- Job: carry the sloping casing of a screw conveyor between two upright posts inside a tunnelling shield.
- Posts: box sections, inner faces 830 mm apart and 300 mm deep along the tunnel. Their corners are rounded to 24 mm, so the middle 252 mm of that depth is flat.
- Casing: 660 mm outside, midway between the posts, its axis sloping at 18° to the tunnel. It is pushed in lengthwise after the posts are in place.
- The support stands square to the casing's axis and must stay within the depth of the posts.
- Load: up to 300 kN across the casing, because the loaded conveyor overhangs far to the rear.
- Surroundings: wet, muddy, no moving contact.
- Needed: 4 a year.

The casing arrives endways, so a closed plate with a round hole can hold it all round; no split cradle is needed. I flame-cut it from 40 mm mild steel. It is 830 wide to meet both posts, and the hole is 660.2, which leaves 0.1 mm all round for the weld.

The slope sets the height. A plate 800 high, leaning 18°, takes 800 × sin 18° + 40 × cos 18° = 285 mm along the tunnel, inside the 300 mm posts. It also leaves 70 mm of steel above and below the hole. The plate is deeper than the flat of the posts' faces: at its top and bottom it runs about 17 mm onto their rounded corners. There a gap opens over the last 54 mm of the seam, to about 7 mm at the tip, and the welder must fill it.

Strength is no issue: 300 kN over two welded edges of 800 × 40 is under 5 MPa in shear. The outline stays a plain rectangle.

The part in OpenSCAD (millimetres):

```openscad
// Saddle plate.

$fn = 360;

GAP = 0.1;  // fit-up gap of a curved seam; the fitter grinds flame-cut edges to it
POST_X = 535;
POST_W = 240;
POST_GAP = 2 * POST_X - POST_W;
SADDLE_H = 800;
SADDLE_T = 40;
CASING_R = 330;
eps = 1;

difference() {
    translate([-POST_GAP / 2, -SADDLE_H / 2, 0])
        cube([POST_GAP, SADDLE_H, SADDLE_T]);
    translate([0, 0, -eps])
        cylinder(r = CASING_R + GAP, h = SADDLE_T + 2 * eps);
}
```
